This is the left half of a toy puppy's glowing tail, which a toddler will use as a handle. 100,000 a year.

Positions are along the tail's axis from its root, and fore and aft from that axis.
- The right half meets it on the flat middle plane and is joined for good. Its rim has a ridge 0.3 mm high, and it has two holes 1.88 mm across and 4 mm deep: 12 mm up and 1 mm aft, and 28 mm up and 1.5 mm forward.
- The body is two shells that close round the tail from both sides. Their round opening is 14.8 mm across. Behind it a groove, 19.4 mm long and 2.4 mm high, crosses the axis with its top 5 mm below the root, tilted 18° with its rear end down.
- A 3 mm lamp with a flange of 3.8 x 1 mm sits in the root, shining up, and must be held without screws.
- The tail takes a 70 N pull, upward or to the rear.

The tail must glow and must not come off, so I mould it in translucent ABS as a hollow half, 1.6 mm thick, for an ultrasonic weld. The rim stays flat, because the other half brings the ridge that melts. Two 1.8 mm pegs, 3 mm long, line the halves up.

The root is 14 mm across to pass the body's opening. Below it a flange 2.2 mm thick and 19.2 mm long fills the groove, and the closing shells trap it without a screw. An upward pull then bears on the flange.

A pull to the rear at the widest part, 30 mm above the root's thin section, bends a tube of 14 mm with a 1.6 mm wall: 70 x 30 / 174 mm³ = 12 MPa, which ABS stands well if the weld is sound.

Half of a stepped seat lies in the root. When the halves meet, it closes round the lamp's flange.

The part in CadQuery (millimetres):

```python
"""Tail left."""

import math
import cadquery as cq

TAIL_ROWS = [(-9, 0, 7, 7), (-4, 0, 7, 7), (1, 0, 7.1, 7.1), (6, 0.6, 8, 7.6), (11, 1.2, 9.4, 8.6), (16, 0.8, 10.6, 9.6), (21, -0.2, 11.3, 10.2), (26, -1.4, 11.2, 10.2)]
TAIL_TIP, TAIL_WALL = 11, 1.6
DOWEL_D, TAIL_DOWELS = 1.8, [(1, 12), (-1.5, 28)]
TAIL_FLANGE_L, TAIL_FLANGE_W, TAIL_FLANGE_CORNER, TAIL_FLANGE_T = 19.2, 17.6, 5, 2.2


def polar(r, degrees):
    return r * math.cos(math.radians(degrees)), r * math.sin(math.radians(degrees))


def slope(depth, degrees):
    return abs(depth) * math.tan(math.radians(degrees))


def closed(sheet):
    """The solid between a half shell's surface and its flat rim and ends."""
    edges = sorted(sheet.Edges(), key=lambda e: e.Length())
    chords = [cq.Edge.makeLine(e.startPoint(), e.endPoint()) for e in edges[:2]]
    rim = cq.Face.makeFromWires(cq.Wire.assembleEdges([*edges[2:], *chords]))
    ends = [cq.Face.makeFromWires(cq.Wire.assembleEdges(pair)) for pair in zip(edges, chords)]
    return cq.Solid.makeSolid(cq.Shell.makeShell([sheet, rim, *ends])).fix()


def tail_form(depth):
    """The left half of the tail, depth under its surface."""
    z, x, long, wide = TAIL_ROWS[-1]
    rows = [(w + (w < -8) * 2 * depth, shift, a - depth, b - depth) for w, shift, a, b in TAIL_ROWS]
    for degrees in (20, 38, 54, 68, 79, 87):
        c, s = polar(1, degrees)
        rows.append((z + (TAIL_TIP - depth) * s, x - s, (long - depth) * c, (wide - depth) * c))
    arcs = [[cq.Vector(shift + a * c, -b * s * (1 - 0.03 * (1 - s)), w) for c, s in (polar(1, 15 * k) for k in range(13))] for w, shift, a, b in rows]
    for p in arcs[0]:
        p.z += slope(p.y, 1)
    return closed(cq.Face.makeSplineApprox(arcs, tol=0.03, minDeg=3))


def tail_lamp_seat():
    """The LED's flange is shut in between the halves"""
    foot = TAIL_ROWS[0][0]
    section = [(0, foot - 1), (1.65, foot - 1), (1.65, foot + 1), (2, foot + 1), (2, foot + 2.1), (1.6, foot + 2.1), (1.6, foot + 4), (0, foot + 4)]
    return cq.Workplane("XZ").polyline(section).close().revolve(360, (0, 0, 0), (0, 1, 0))


mid_wall = tail_form(TAIL_WALL / 2)

long, wide, corner = TAIL_FLANGE_L / 2 + 1, TAIL_FLANGE_W / 2, TAIL_FLANGE_CORNER + 1
plan = (
    cq.Workplane("XY", origin=(0, 0, -5))
    .polyline([(long, 0), (long, corner - wide), (long - corner, -wide), (corner - long, -wide), (-long, corner - wide), (-long, 0)])
    .close()
    .extrude(6)
)
edge = (
    cq.Workplane("YZ")
    .polyline([(0, 1), (1.6 - wide, 1), (-wide - 0.5, -TAIL_FLANGE_T / 2), (1.6 - wide, -TAIL_FLANGE_T - 1), (0, -TAIL_FLANGE_T - 1)])
    .close()
    .extrude(long, both=True)
)
flange = (
    cq.Workplane("XZ")
    .center(0, -TAIL_FLANGE_T / 2)
    .rect(TAIL_FLANGE_L, TAIL_FLANGE_T)
    .extrude(wide, taper=0.5)
    .intersect(plan)
    .intersect(edge)
    .rotate((0, 0, 0), (0, 1, 0), 18)  # it lies along the rump's skin
    .translate((0, 0, -5.1))
    .cut(mid_wall)
)
shell = cq.Workplane(obj=tail_form(0)).cut(tail_form(TAIL_WALL)).union(flange)

posts = (
    cq.Workplane("XZ")
    .pushPoints(TAIL_DOWELS)
    .circle((DOWEL_D + 2.1) / 2)
    .extrude(15, taper=-1)
    .intersect(mid_wall)
)
pegs = (
    cq.Workplane("XZ")
    .pushPoints(TAIL_DOWELS)
    .circle(DOWEL_D / 2)
    .extrude(-3)
    .faces(">Y")
    .edges()
    .chamfer(0.4)
)

result = shell.union(posts).union(pegs).cut(tail_lamp_seat())
```
